Fourteen magnets turn around the stator of a small drone motor. This ring holds them and closes their magnetic circuit. Heights from the magnets' lower ends.

- Magnets: 8 mm high, 2.95 mm wide, 0.17 g each, bonded inside, with outer faces on an 18.36 mm circle. They give about 1 T.
- An aluminium cap, 21 mm outside and 19.63 mm inside, comes down over the ring from 8 to 4 mm height. Its grip alone must carry 0.11 N m, also when hot.
- A bonded retainer, 20.4 mm across, closes the ring from below.
- The ring turns at up to 24,000 rpm, outdoors in dry weather.
- The motor may be no wider than the cap.
- 2,000 a year.

The ring has to return the flux, so it is magnetic steel. 11SMnPb30 turns cleanly to a thin wall, and 5 µm of nickel guards it against rust.

The bore is 18.4 mm, which leaves 0.02 mm for adhesive behind the magnets. Outside, the lower 4 mm has the cap's full 21 mm, so its wall is 1.3 mm thick. The upper 4 mm steps down to a 19.7 mm spigot, 0.07 mm larger than the cap's bore, and the step stops the cap.

The spigot's wall is only 0.65 mm. Half a magnet's flux, 1.48 mm at 1 T, would saturate it alone at 2.3 T, so it relies on the thick band beside it; over the mean wall of 0.98 mm the figure is 1.5 T. Each magnet pulls outward with about 9 N at top speed, which stresses the ring by only a few MPa. Both ends of the bore and the spigot's top edge have 0.2 mm chamfers.

The part in CadQuery (millimetres):

```python
"""Flux ring. z = 0 lies 4.8 mm below the magnets' lower ends."""

import cadquery as cq

STATOR_D = 16
STATOR_H = 8
STATOR_Z = 4.8
AIR_GAP = 0.2
MAGNET_T = 1
BELL_D = 21
BAND_Z = 4.8
BAND_H = 4
RING_SPIGOT_D = 19.7
RING_BORE = STATOR_D + 2 * (AIR_GAP + MAGNET_T)
RING_TOP = STATOR_Z + STATOR_H
CHAMFER = 0.2

c, bore, spigot, step = CHAMFER, RING_BORE / 2, RING_SPIGOT_D / 2, BAND_Z + BAND_H

# A half section (radius, height) to revolve about z.
outline = [(bore, BAND_Z + c), (bore + c, BAND_Z), (BELL_D / 2, BAND_Z), (BELL_D / 2, step), (spigot, step),
           (spigot, RING_TOP - c), (spigot - c, RING_TOP), (bore + c, RING_TOP), (bore, RING_TOP - c)]

result = cq.Workplane("XZ").polyline(outline).close().revolve(360, (0, 0), (0, 1))
```
